- Yearly need: 3,000, for a small air cylinder that drives gripper jaws.
- Datum: piston underside on the cylinder axis, at the bottom of its 4.8 mm stroke.
- Cylinder: oval, 24.6 x 18 mm with 7 mm corners; roof at 10.9 mm.
- Bottom stop: a rim along the wall, 1.4 mm wide. Inside it is a room 21.6 x 15 mm and 2.8 mm deep.
- Top stop: a boss, 11.2 mm across, whose end is 6.3 mm above the datum.
- Rod: 6.96 mm, end face at 0.3 mm, M3 thread; a countersunk M3 x 8 holds it.
- Air enters the upper chamber through a 1.5 mm hole in the wall near X 11.5, Y 5.2, about 9.4 mm up. It must stay open at full lift.
- Seal: quad ring, 1.78 mm section.
- Two disc magnets, 3 x 2 mm, work switches beyond the +Y wall at X ±2.5.
- 8 bar, greased.

Everything has to fit in a piston 5.7 mm high. It is milled from 6061-T6 and anodised, with outline, seal groove and rod seat cut in one set-up so that they agree.

The outline runs 0.1 mm clear of the cylinder. The seal groove's floor lies 1.5 mm from the cylinder wall, which squeezes the ring by (1.78 - 1.5) / 1.78 = 16%.

An 11.6 mm recess, 4.2 mm deep, takes the roof's boss, and its floor is the top stop. The rod seat goes 1.2 mm deeper. That leaves too little for a screw head, so a 13 mm hub drops 2.4 mm into the room below and holds the countersink.

The magnets sit in pockets 2.1 mm deep in the upper face, near the +Y side. They end 0.6 mm above the seal groove. A round notch in the upper edge keeps the air hole open at full lift.

The model, in FreeCAD:

```python
"""Piston."""

import FreeCAD as App
import Part
from FreeCAD import Vector
import math

SIDES = (-1, 1)
LEAD_IN = 0.3
BORE_LENGTH = 24.6
BORE_WIDTH = 18
BORE_R = 7
ROD_BORE = 7
PISTON_HEIGHT, PISTON_GAP = 5.7, 0.1
GLAND_DEPTH = 1.5
GLAND_WIDTH = 2.2
GLAND_Z = 0.8
DISH_D, DISH_DEPTH, ROD_SEAT_DEPTH = 11.6, 4.2, 1.2
HUB_D, HUB_HEIGHT = 13, 2.4
MAGNET_POCKET_D = 3.05
MAGNET_POCKET_DEPTH = 2.1
MAGNETS = [(i * 4.4, 6.6) for i in SIDES]
PISTON_HOLE_D = 3.2
AIR_NOTCH, AIR_NOTCH_D, AIR_NOTCH_DEPTH = (11.8, 5.4), 5, 1.9
PISTON_SCREW_HEAD_D = 6.72


def oval(grow, z=0):
    """The cylinder's section, grown all round."""
    r = BORE_R + grow
    x = BORE_LENGTH / 2 - BORE_R
    y = BORE_WIDTH / 2 - BORE_R
    arcs = []
    for cx, cy, start in ((x, y, 0), (-x, y, 90), (-x, -y, 180), (x, -y, 270)):
        points = []
        for angle in (start, start + 45, start + 90):
            a = math.radians(angle)
            points.append(Vector(cx + r * math.cos(a), cy + r * math.sin(a), z))
        arcs.append(points)
    edges = []
    for i, points in enumerate(arcs):
        edges.append(Part.Arc(*points).toShape())
        edges.append(Part.LineSegment(points[2], arcs[(i + 1) % 4][0]).toShape())
    return Part.Face(Part.Wire(edges))


def bored(d, depth, x=0, y=0):
    """A hole sunk from the top of the piston."""
    return Part.makeCylinder(d / 2, depth, Vector(x, y, PISTON_HEIGHT), DOWN)


UP = Vector(0, 0, 1)
DOWN = Vector(0, 0, -1)

piston = oval(-PISTON_GAP).extrude(UP * PISTON_HEIGHT)
top_edges = [e for e in piston.Edges if e.CenterOfMass.z > PISTON_HEIGHT - 0.01]
piston = piston.makeChamfer(LEAD_IN, top_edges)

gland = oval(0, GLAND_Z).extrude(UP * GLAND_WIDTH)
gland = gland.cut(oval(-GLAND_DEPTH, GLAND_Z).extrude(UP * GLAND_WIDTH))
piston = piston.cut(gland)

hub = Part.makeCylinder(HUB_D / 2, HUB_HEIGHT, Vector(0, 0, -HUB_HEIGHT))
piston = piston.fuse(hub).removeSplitter()

piston = piston.cut(bored(DISH_D, DISH_DEPTH))
piston = piston.cut(bored(AIR_NOTCH_D, AIR_NOTCH_DEPTH, *AIR_NOTCH))  # keeps the air hole in the cylinder wall clear at full lift
piston = piston.cut(bored(ROD_BORE, DISH_DEPTH + ROD_SEAT_DEPTH))
for x, y in MAGNETS:
    piston = piston.cut(bored(MAGNET_POCKET_D, MAGNET_POCKET_DEPTH, x, y))

hole_mouth = Vector(0, 0, -HUB_HEIGHT)
head_depth = (PISTON_SCREW_HEAD_D - PISTON_HOLE_D) / 2
piston = piston.cut(Part.makeCylinder(PISTON_HOLE_D / 2, PISTON_HEIGHT, hole_mouth))
piston = piston.cut(Part.makeCone(PISTON_SCREW_HEAD_D / 2, PISTON_HOLE_D / 2, head_depth, hole_mouth))

result = piston.removeSplitter()
Part.show(result)
```
